This is the first gear of a 48:1 drive and sits on the shaft of a small brushed motor. The motor runs at up to 9,600 rpm and gives 3 mN m stalled.

Measured from the motor's front face, the 2 mm steel shaft ends at 9.5 mm. From 4.6 to 8.8 mm it has six fine ridges, 2.16 mm over their tips, to hold the pinion.

It drives a nylon crown gear of 30 teeth, module 0.5, with a reduction of 3.75. The crown's teeth lie from 7.0 to 8.1 mm along the shaft and are shaped to suit your pinion. The floor between them is 2.85 mm from the shaft's axis. On the opposite side another gear passes 3.0 mm from the axis.

The motor is fitted with the pinion already on, through a 6.25 mm hole. Greased; 60,000 a year.

A reduction of 3.75 from 30 teeth leaves eight for the pinion. So few teeth come out thin at the root, so I shift the profile by +0.6.

With that shift a tooth of full height would run to a point. I cut the addendum to 0.8 modules, which leaves a land of about 0.14 mm. The tip radius is then 2 + 0.5 × (0.8 + 0.6) = 2.7 mm. That clears the crown's floor by 0.15 mm and the gear opposite by 0.3 mm, and it passes the 6.25 mm hole.

It is moulded in acetal to run against nylon. At stall the tooth force is only 3 mN m / 2 mm = 1.5 N, so the grip on the shaft matters more than the teeth. The bore is 0.04 mm under the shaft, and the ridges bite into it. A length of 5 mm covers all of the ridges, and a small chamfer starts the press.

The model, in OpenSCAD:

```openscad
// Motor pinion. z runs along the shaft, away from the motor; z = 0 is the pinion's chamfered end, pressed on to 4.2 mm from the motor's front face.

$fn = 96;
eps = 0.01;

LEAD_IN = 0.4;
MODULE = 0.5;
PRESSURE_ANGLE = 20;
BACKLASH = 0.08;
ROOT_FILLET = 0.12;
STUB_TOOTH = [0.8, 1.5];  // addendum and dedendum, in modules
MOTOR_PINION = [8, 0.6];  // teeth and profile shift
PRESS = 0.04;
PINION_L = 5;
ROTOR_SHAFT_D = 2;

function polar(radius, angle) = radius * [cos(angle), sin(angle)];

// Half the angle that an involute tooth takes at a radius.
function half_tooth(gear, radius) =
    let (
        teeth = gear[0],
        shift = gear[1],
        deg = 180 / PI,
        pressure = PRESSURE_ANGLE,
        roll = acos(min(MODULE * teeth / 2 * cos(pressure) / radius, 1))
    )
    (90 + deg * (2 * shift * tan(pressure) - BACKLASH / MODULE / 2)) / teeth
        + deg * tan(pressure) - pressure - deg * tan(roll) + roll;

// Points along the arc from a through b to c.
function three_point_arc(a, b, c, steps = 16) =
    let (
        u = b - a,
        v = c - a,
        centre = a + [v.y * (u * u) - u.y * (v * v), u.x * (v * v) - v.x * (u * u)]
            / (2 * (u.x * v.y - u.y * v.x)),
        start = atan2(a.y - centre.y, a.x - centre.x),
        end = atan2(c.y - centre.y, c.x - centre.x)
    )
    [for (i = [0:steps]) centre + polar(norm(a - centre), start + (end - start) * i / steps)];

module gear_outline(gear, depth) {
    teeth = gear[0];
    shift = gear[1];
    pitch_r = MODULE * teeth / 2;
    tip = pitch_r + MODULE * (depth[0] + shift);
    root = pitch_r - MODULE * (depth[1] - shift);
    foot = max(root, pitch_r * cos(PRESSURE_ANGLE));

    flank = three_point_arc(
        polar(foot, half_tooth(gear, foot)),
        polar((foot + tip) / 2, half_tooth(gear, (foot + tip) / 2)),
        polar(tip, half_tooth(gear, tip))
    );
    side = concat([polar(root - MODULE / 2, half_tooth(gear, foot))], flank);
    other_side = [for (i = [len(side) - 1:-1:0]) [side[i].x, -side[i].y]];

    // fillets in the corners at the root
    offset(r = -ROOT_FILLET) offset(delta = ROOT_FILLET)
        union() {
            circle(root);
            for (i = [0:teeth - 1])
                rotate(i * 360 / teeth)
                    polygon(concat(side, other_side));
        }
}

module pinion() {
    bore_r = (ROTOR_SHAFT_D - PRESS) / 2;
    lead = LEAD_IN / 2;

    difference() {
        linear_extrude(PINION_L)
            gear_outline(MOTOR_PINION, STUB_TOOTH);
        translate([0, 0, -eps])
            cylinder(r = bore_r, h = PINION_L + 2 * eps);
        translate([0, 0, -eps])
            cylinder(r1 = bore_r + lead + eps, r2 = bore_r, h = lead + eps);
    }
}

pinion();
```
